- Purpose: joins the shaft of a drone's outrunner motor to its steel magnet ring, and closes the bell's top.
- Heights count from the motor's mounting face, on the shaft axis.
- Shaft: 3.99 mm journal, stepping up to 4.5 mm at height 28.
- Ring: 28 mm outside, 26.2 mm bore, upper end at 28.
- Fourteen magnets inside the ring, each 20° wide and 1.75 mm thick, upper ends at 22.5. They need spacing and an end stop.
- Upper bearing: inner ring 5.6 mm across, top at 22.6; a spring washer above it works at 0.6 mm. The fixed tube around them ends at 23.5 with a 7.6 mm opening.
- Windings reach 24.2 out to 10 mm radius and need cooling air.
- Propeller blades sweep above height 32.
- 0.12 N·m peak, 10,700 rpm.
- 80,000 a year.

One piece has to centre the ring on the shaft, space the magnets and let air through. A380 die casting gives the slots and magnet fingers for nothing; the faces that must run true are then turned in one chucking.

The shaft bore is 3.96 mm, a 0.03 mm press over 4.8 mm of length, and the shaft's step stops at height 28. The ring presses onto a 26.26 mm seat against a 1 mm flange.

A nose 5.8 mm across reaches down to 23.2 through the tube's opening, 0.9 mm clear all round, and bears on the spring washer. The 8 mm hub starts at 24, just above the tube.

The rim stops the magnets at 22.5. Fourteen fingers, 1.5 mm deep, stand between their ends, so no spacing jig is needed. The top is 2 mm thick, with two rings of four arc slots that leave about 85 mm² for air.

The model, in build123d:

```python
"""Rotor cap."""

import math
from build123d import *

DRAFT = 1
ROOT_R = 0.5
CAN_D = 28
CAN_TOP = 29
RING_BORE = 26.2
CAP_FLANGE, CAP_T, CAP_RIM, CAP_HUB_D, CAP_HUB_Z, CAP_NOSE_D = 1, 2, 1.5, 8, 24, 5.8
CAP_SLOTS, CAP_SLOT_W, CAP_SLOT_DRAFT = [(10.2, 48), (6.8, 36)], 1.7, 4  # radius and arc of the two rings of four slots
BEARING_TOP = 22.6
STATOR_Z = 10
STATOR_H = 12
MAGNETS = 14
MAGNET_ARC = 20
MAGNET_H = 13
MAGNET_TOP = STATOR_Z + (STATOR_H + MAGNET_H) / 2
FINGER_H, FINGER_PLAY, FINGER_DRAFT = 1.5, 0.04, 2  # the magnets stop on the cap's rim, between its fourteen fingers
BEARING_BORE, SHAFT_PLAY = 4, 0.01  # the shaft's journal is 0.01 under the bearings' bore, to slide through them
SHAFT_D = BEARING_BORE - SHAFT_PLAY
NECK_BORE = 4.6
NECK_Z = 28
WAVE_H = 0.6
NOSE_Z = BEARING_TOP + WAVE_H
PRESS, LEAD_IN = 0.03, 0.3


def tan(degrees):
    return math.tan(math.radians(degrees))


def prism(sketch, z0, z1, draft=DRAFT):
    """The sketch laid at z0 and drawn to z1, narrowing by its draft."""
    face, h = sketch.faces()[0], abs(z1 - z0)
    face = face if face.normal_at().Z > 0 else -face
    solid = Solid.extrude_taper(face, (0, 0, h), draft) if draft else Solid.extrude(face, (0, 0, h))
    return (solid if solid.center().Z * (z1 - z0) > 0 else solid.mirror(Plane.XY)).moved(Pos(0, 0, z0))


def turned(profile):
    """A piece turned about z from its half section, (radius, z) corner by corner."""
    with BuildPart() as part:
        with BuildSketch(Plane.XZ):
            Polygon(*profile, align=None)
        revolve(axis=Axis.Z)
    return part.part


def at_height(edge, z):
    return all(abs((edge @ t).Z - z) < 1e-3 for t in (0, 0.5, 1))


def cap_slots():
    with BuildSketch() as slots:
        for r, arc in CAP_SLOTS:
            for k in range(4):
                SlotArc(Edge.make_circle(r, start_angle=90 * k + 45 - arc / 2, end_angle=90 * k + 45 + arc / 2), CAP_SLOT_W)
    return slots.sketch


def magnet_pockets(depth):
    """The room for the magnets' ends between the cap's fingers, widening toward its mouth."""
    gap = 2 * tan(MAGNET_ARC / 2)
    near, far = RING_BORE / 2 - 3, RING_BORE / 2 + 2
    half = lambda r: r * gap / 2 + FINGER_PLAY + depth * tan(FINGER_DRAFT)
    with BuildSketch() as pocket:
        Polygon((near, -half(near)), (far, -half(far)), (far, half(far)), (near, half(near)), align=None)
    return [prism(pocket.sketch, MAGNET_TOP - depth, MAGNET_TOP, FINGER_DRAFT).rotate(Axis.Z, 360 * k / MAGNETS) for k in range(MAGNETS)]


def cap_inside():
    """The cast faces, from the nose out to the fingers' tips."""
    under, rim = CAN_TOP - CAP_T, RING_BORE / 2 + PRESS - CAP_RIM
    return [(CAP_NOSE_D / 2 + 0.05, CAP_HUB_Z), (CAP_HUB_D / 2, CAP_HUB_Z), (CAP_HUB_D / 2 + 0.2, under), (rim - 0.2, under), (rim + 0.05, MAGNET_TOP - FINGER_H)]


c, seat, bore, under = LEAD_IN, RING_BORE / 2 + PRESS, (SHAFT_D - PRESS) / 2, CAN_TOP - CAP_T
with BuildPart() as cap:
    add(turned([(NECK_BORE / 2 + c, CAN_TOP), (NECK_BORE / 2, CAN_TOP - c), (NECK_BORE / 2, NECK_Z), (bore, NECK_Z), (bore, NOSE_Z), (CAP_NOSE_D / 2, NOSE_Z), *cap_inside(),
                (seat - c, MAGNET_TOP - FINGER_H), (seat, MAGNET_TOP), (seat, CAN_TOP - CAP_FLANGE), (CAN_D / 2, CAN_TOP - CAP_FLANGE), (CAN_D / 2, CAN_TOP - c), (CAN_D / 2 - c, CAN_TOP)]))
    fillet(cap.edges().filter_by(lambda edge: at_height(edge, under)), ROOT_R)
    add([*magnet_pockets(FINGER_H), *(prism(face, CAN_TOP, under, CAP_SLOT_DRAFT) for face in cap_slots().faces())], mode=Mode.SUBTRACT)

result = cap.part
```
